An optical read head rides along a scale on the back of the measuring machine's beam, and needs a bracket from the carriage. Datum: the middle of the head's back, x along the beam, y up, z towards the scale.

The head is 40 x 16 x 12 mm, weighs 15 g, and has two through holes for M3 screws at x = ±14, put in from the scale's side. The carriage offers a level underside at y = -62.7, with two M4 threads from below at x = 40 and 60, z = 30. A carriage plate fills the space behind z = 0 from x = 25 onwards, above that underside. A cable tray's wall runs at z = -20.

The gap to the scale must be adjustable by 1 mm either way, from below, on the finished machine. Hard braking reaches 4.6 m/s², and the head mustn't shift along x. We build 200 a year.

The head hangs beside the carriage plate while its screws are under the carriage, so the bracket is an L whose foot runs sideways. One fold in 3.04 mm DC01 sheet makes it, laser-cut and zinc-plated.

The upright is 40 mm wide, as wide as the head, and stops at x = 20, 5 mm short of the carriage plate. Only the foot goes on to x = 70. Between them the sheet is cut back to z = 10, clear of the bend, so the fold stays clean.

Along x the upright is loaded in its own plane, where 40 mm of depth makes it very stiff. What gives is the short strip of foot between it and the screws: about 1 µm at the head, and only during the hardest braking.

The M3 holes are tapped in the sheet. The foot has two 4.5 mm slots with 2 mm of travel along z, which give the ±1 mm setting with both screws reached from below.

The part in CadQuery (millimetres):

```python
"""X head bracket. Screwed to the carriage from below, where its slots set the gap to the scale; origin in the head's back."""

import cadquery as cq

SIDES = (-1, 1)
PLATE_3 = 3.04
PLATE_13 = 12.7
CLEAR = {3: 3.4, 4: 4.5, 5: 5.5, 6: 6.6, 8: 9, 10: 11, 12: 13.5}
PAD_GAP = 15  # from the beam to the carriage's plates
BEAM_H = 200
X_SCALE_Z = -65
X_HEAD_FEET = [(40, 30), (60, 30)]
TOP_Z = BEAM_H / 2 + PAD_GAP
X_HEAD_DROP = X_SCALE_Z + TOP_Z + PLATE_13
HEAD_SCREWS = 14
HEAD_SETTING = 2


# this bracket is PLATE_3 thick, with an inner radius of 2
t, radius = PLATE_3, 2
reach, toe = (size + 10 for size in X_HEAD_FEET[1])

bracket = (
    cq.Workplane("YZ", origin=(-20, 0, 0))
    .polyline([
        (10, 0),
        (-X_HEAD_DROP, 0),
        (-X_HEAD_DROP, toe),
        (-X_HEAD_DROP - t, toe),
        (-X_HEAD_DROP - t, -t),
        (10, -t),
    ])
    .close()
    .extrude(reach + 20)
    .edges("|X and <Y and <Z")
    .fillet(radius + t)
    .edges(cq.selectors.NearestToPointSelector(((reach - 20) / 2, -X_HEAD_DROP, 0)))
    .fillet(radius)
)

bracket = bracket.cut(
    cq.Workplane("XY")
    .box(reach - 20, 4 * X_HEAD_DROP, 10 + t, centered=(False, True, False))
    .translate((20, 0, -t))
)

bracket = bracket.cut(
    cq.Workplane("XY")
    .pushPoints([(s * HEAD_SCREWS, 0) for s in SIDES])
    .circle(3 / 2)
    .extrude(-t)
)

bracket = bracket.cut(
    cq.Workplane("XZ", origin=(0, -X_HEAD_DROP, 0))
    .pushPoints(X_HEAD_FEET)
    .slot2D(HEAD_SETTING + CLEAR[4], CLEAR[4], 90)
    .extrude(t)
)

result = bracket
```
